This part carries a right-hand door leaf of a machine's fence on its hinges, and forms the leaf's sill.

Datum: machine axis and floor. The leg stands 60° round from the front; u runs along it, v from its middle towards the door.

- The leg's side is at v 95.
- Hinge lugs end at u 1,436, v 120, from z 204 and 804, each 24 mm high. The pins are at u 1,462.
- Rails at z 360 and 888 have saddles for a 25 mm upright at u 1,423.5, v 120.
- Top: a 25 mm round rail, radius 760, z 1,110.
- Sill: radius 1,425, z 100, to a 25 mm upright 0.6° from the front, at radius 1,428.5.
- Shut, the leaf rests on a buffer at u 1,000, v 107.5, z 1,072. An inductive sensor with its face at v 105 must see it, at u 900, z 1,087 or u 1,300, z 1,027.
- Leaf: about 32 kg, centred 0.65 m from the pins.
- 360 a year.

The leaf's weight pulls at the hinges with 32 × 9.81 × 0.65 / 0.6 = 340 N, outward at one and inward at the other. Between the rails, the upper hinge bends the upright by 340 N × 456 × 72 / 528 mm = 21 N m. A tube of 25 by 2 mm has a section modulus of 770 mm³, so this sideways pull causes 27 MPa. The leaf's mass is an estimate.

I bend sloping bar, upright and sill from one tube, about 2.9 m long. The two corners have a radius of 50 mm, and the sill is rolled to 1,425 mm. The tube then has no joint in the corners beside the hinges.

Both ends are coped to 25 mm, to sit on the top rail and on the far upright.

The sloping bar runs straight from the knee at z 1,008 up to the rail. That takes it past the buffer and both sensor positions, 2.5 mm from the sensor's face. Mild steel S235 suits an inductive sensor, and welds easily.

The part in OpenSCAD (millimetres):

```openscad
// Right hinge stile.

$fn = 96;

LEGS = [60, -60, 180];  // the rear leg carries the drive
DOOR_R = 1425;
DOOR_TUBE = 25;
DOOR_BEND = 50;
DOOR_LEAD = 100;
DOOR_T = 2;
STILE_R = norm([DOOR_R, DOOR_LEAD]);
MEET_X = 15;
STILE_OFF = 120;
MEET_Y = -sqrt(STILE_R ^ 2 - MEET_X ^ 2);
STILE_U = sqrt(STILE_R ^ 2 - STILE_OFF ^ 2);
MEET_A = asin(MEET_X / STILE_R);
STILE_A = LEGS[0] - asin(STILE_OFF / STILE_R);
SILL_Z = 100;
KNEE_Z = 1008;
TOP_RAIL_Z = 1110;
TOP_RAIL_R = 760;
TOP_RAIL_U = sqrt(TOP_RAIL_R ^ 2 - STILE_OFF ^ 2);

KNEE_A = atan((STILE_U - TOP_RAIL_U) / (TOP_RAIL_Z - KNEE_Z));  // slope from vertical
KNEE_SETBACK = DOOR_BEND * tan(KNEE_A / 2);
SLOPE_L = (STILE_U - TOP_RAIL_U - 7) / sin(KNEE_A) - KNEE_SETBACK;
SILL_START = STILE_A - atan(DOOR_LEAD / DOOR_R);
SILL_END = MEET_A + 0.25;
BEND_STEPS = 32;
SILL_STEPS = 200;
eps = 0.1;

function around(bearing, p) =
    let (a = bearing - 90)
    [p.x * cos(a) - p.y * sin(a), p.x * sin(a) + p.y * cos(a), p.z];

// Points of the upright's round section, seen from a bearing.
function section(d, bearing) =
    [for (i = [0:$fn - 1]) let (a = i * 360 / $fn - bearing) d / 2 * [cos(a), sin(a)]];

// Section in the knee bend, a degrees up from the upright, then run along the slope.
function knee_ring(d, a, run = 0) =
    [for (c = section(d, LEGS[0])) around(LEGS[0], [
        STILE_U - DOOR_BEND + (DOOR_BEND + c.x) * cos(a) - run * sin(a),
        c.y - STILE_OFF,
        KNEE_Z - KNEE_SETBACK + (DOOR_BEND + c.x) * sin(a) + run * cos(a)
    ])];

// Section in the bend from the upright to the sill.
function foot_ring(d, a) =
    [for (c = section(d, SILL_START)) around(SILL_START, [
        DOOR_R + c.x,
        DOOR_LEAD - DOOR_BEND + (DOOR_BEND + c.y) * cos(a),
        SILL_Z + DOOR_BEND - (DOOR_BEND + c.y) * sin(a)
    ])];

function sill_ring(d, bearing) =
    [for (c = section(d, SILL_START)) around(bearing, [DOOR_R + c.x, 0, SILL_Z - c.y])];

// Slopes down from the top rail, drops past the hinges and runs on as the sill.
module hinge_stile_rod(d, over = 0) {
    end = SILL_END - over / DOOR_R * 180 / PI;
    rings = concat(
        [knee_ring(d, KNEE_A, SLOPE_L + over)],
        [for (i = [BEND_STEPS:-1:0]) knee_ring(d, KNEE_A * i / BEND_STEPS)],
        [for (i = [0:BEND_STEPS]) foot_ring(d, 90 * i / BEND_STEPS)],
        [for (i = [0:SILL_STEPS]) sill_ring(d, SILL_START + (end - SILL_START) * i / SILL_STEPS)]
    );
    n = $fn;
    last = len(rings) - 1;
    polyhedron(
        points = [for (ring = rings) each ring],
        faces = concat(
            [[for (i = [n - 1:-1:0]) i]],
            [for (k = [0:last - 1], i = [0:n - 1])
                let (j = (i + 1) % n)
                [k * n + i, k * n + j, (k + 1) * n + j, (k + 1) * n + i]],
            [[for (i = [0:n - 1]) last * n + i]]
        ),
        convexity = 6
    );
}

module hinge_stile_copes() {
    rotate([0, 0, LEGS[0] - asin(STILE_OFF / TOP_RAIL_R) - 90])
        translate([TOP_RAIL_R, 0, TOP_RAIL_Z])
            rotate([90, 0, 0])
                cylinder(d = DOOR_TUBE, h = 40, center = true);
    translate([MEET_X, MEET_Y, SILL_Z - 20])
        cylinder(d = DOOR_TUBE, h = 40);
}

difference() {
    hinge_stile_rod(DOOR_TUBE);
    hinge_stile_rod(DOOR_TUBE - 2 * DOOR_T, eps);
    hinge_stile_copes();
}
```
